- Stiffener inside a rubber seal that wipes a rail at the end of a guide block. The rubber is moulded onto it.
- y from the rail's centreline, z from the block's underside.
- The seal is 3.6 mm thick and covers a cap face 84 mm wide, from z 0 to 51. The carrier lies against the cap.
- Rail: sides at y ±22.5, top at z 30, groove in each flank to a waist at y ±14. The seal's flexible lip, and a rubber bead on its cap side, take up the first 2.3 mm around it.
- Two plastic bosses, under 10 mm in diameter at the seal, pass through at y ±32, z 31.
- A port neck of 13 mm passes through at y 0, z 42.
- Surroundings: coolant and grease.
- 40,000 a year.

A flat plate with three holes, 40,000 times a year, is a stamping. DC01 strip is soft enough to blank cleanly, and a phosphate coat keys the rubber.

The edge stays 3.2 mm from the rail, so the steel ends behind the root of the lip and leaves it free to bend. Outside, it stops 1 mm short of the cap's outline and stays within the rubber's edge.

Holes of 10 mm over the bosses locate the plate, and one of 13.5 mm clears the neck. They leave narrow bridges: 1.25 mm above the port and 1.4 mm between boss and rail opening. Those bridges set the thickness. At 0.8 mm they are about one and a half thicknesses wide, which the punch can leave flat; a thicker plate would tear or twist there. Corners are rounded 0.8 mm to spare the tool.

The part in OpenSCAD (millimetres):

```openscad
// Seal carrier, drawn lying flat: x is the brief's y, y is its z, and the thickness runs along z.

$fn = 96;

ROOT2 = sqrt(2);
RAIL_W = 45;
RAIL_H = 38;
RAIL_FOOT = -8;
RAIL_WAIST = 28;
RAIL_CHAMFER = 1;
ROLLER_D = 5;
CROSS_Y = 26.5;  // where the block's roller circuits cross beside the rail; the rail's groove is set out from here
CROSS_Z = 15;
TURN_R = 9.75;
RACE = TURN_R - ROLLER_D / 2;  // from the crossing to the body's raceway
CAP_W = 84;
CAP_H = 51;
CAP_CHAMFER = 1.8;
PORT_Z = 42;
END_SCREW_Y = 32;
END_SCREW_Z = 31;
BOSS_D = 10;
CORNER_R = 0.8;
CARRIER_T = 0.8;
CARRIER_INSET = 1;
CARRIER_GAP = 3.2;
CARRIER_PORT = 13.5;
END_SCREWS = [for (side = [1, -1]) [side * END_SCREW_Y, END_SCREW_Z]];
eps = 0.01;

function mirrored(half) =
    concat(half, [for (i = [len(half) - 1 : -1 : 0]) [-half[i][0], half[i][1]]]);

// Height over the crossing, at y from the rail's centreline, of a plane that lies parallel to the upper raceway.
function slope(y, distance) = y - CROSS_Y + distance * ROOT2;

module rail_section(gap) {
    race = RACE + ROLLER_D - gap;
    side = RAIL_W / 2 + gap;
    waist = RAIL_WAIST / 2 + gap;
    top = RAIL_FOOT + RAIL_H + gap;
    corner = RAIL_CHAMFER + gap * (2 - ROOT2);
    polygon(mirrored([
        [side, RAIL_FOOT],
        [side, CROSS_Z - slope(side, race)],
        [waist, CROSS_Z - slope(waist, race)],
        [waist, CROSS_Z + slope(waist, race)],
        [side, CROSS_Z + slope(side, race)],
        [side, top - corner],
        [side - corner, top]
    ]));
}

module end_outline(inset) {
    side = CAP_W / 2 - inset;
    top = CAP_H - inset;
    polygon(mirrored([
        [side, inset],
        [side, top - CAP_CHAMFER],
        [side - CAP_CHAMFER, top]
    ]));
}

// Rounds the outer corners, then the inner ones.
module round_corners(r) {
    offset(r = -r) offset(delta = r)
        offset(r = r) offset(delta = -r)
            children();
}

module plate_section(inset, gap, screw_hole, port_hole) {
    difference() {
        round_corners(CORNER_R)
            difference() {
                end_outline(inset);
                rail_section(gap);
            }
        for (p = END_SCREWS)
            translate(p) circle(d = screw_hole);
        translate([0, PORT_Z]) circle(d = port_hole);
    }
}

linear_extrude(height = CARRIER_T)
    plate_section(CARRIER_INSET, CARRIER_GAP, BOSS_D, CARRIER_PORT);
```
